In a welded robot chassis, two rails run lengthwise above the electronics bay and carry the cargo deck and a robot arm. Design one rail. y is measured from its middle.

- It rests on two upright posts, 40 mm square, centred at y = ±400, and is welded to them.
- Bars 20 mm wide are welded across its top at y = -372, 40, 188 and 372.
- Cross members, 40 mm high, are welded to its inner side at y = 188 and 372.
- Worst loads together: 450 N down at y = 40, 1,070 N down at 188 and 720 N up at 372, as the arm leans.
- Height available between posts and bars: 40 mm.
- Dry inside a hull.
- 40 a year.

Treated as a beam on its two posts, the rail bends most at y = 188, with about 204 N m. A 40 x 40 x 2 mm square tube has a section modulus of some 3,470 mm³, so the stress stays under 60 MPa. That is a quarter of S235's yield, and the welded corners will lower it further.

The tube fills the 40 mm height and matches the posts and cross members, so the faces lie flush. Along the flush sides the weld fills the groove beside the tube's rounded corner, and at the sawn ends it is a butt seam; simple fillet welds join the rest. An open channel would twist when the bars load it off its middle.

The rail is sawn square to 840 mm, which ends it flush with the posts' outer faces. It needs no holes, since everything is welded on. Mild steel welds readily, and the load asks for nothing stronger.

The part in CadQuery (millimetres):

```python
"""Upper rail. Its length, the brief's y, runs along z here, from the same middle."""

import cadquery as cq

TUBE, TUBE_WALL = 40, 2
POST_Y = 400
LENGTH = 2 * (POST_Y + TUBE / 2)


def bar(size, corner):
    return cq.Workplane("XY").box(size, size, LENGTH).edges("|Z").fillet(corner)


result = bar(TUBE, 2 * TUBE_WALL).cut(bar(TUBE - 2 * TUBE_WALL, TUBE_WALL))
```
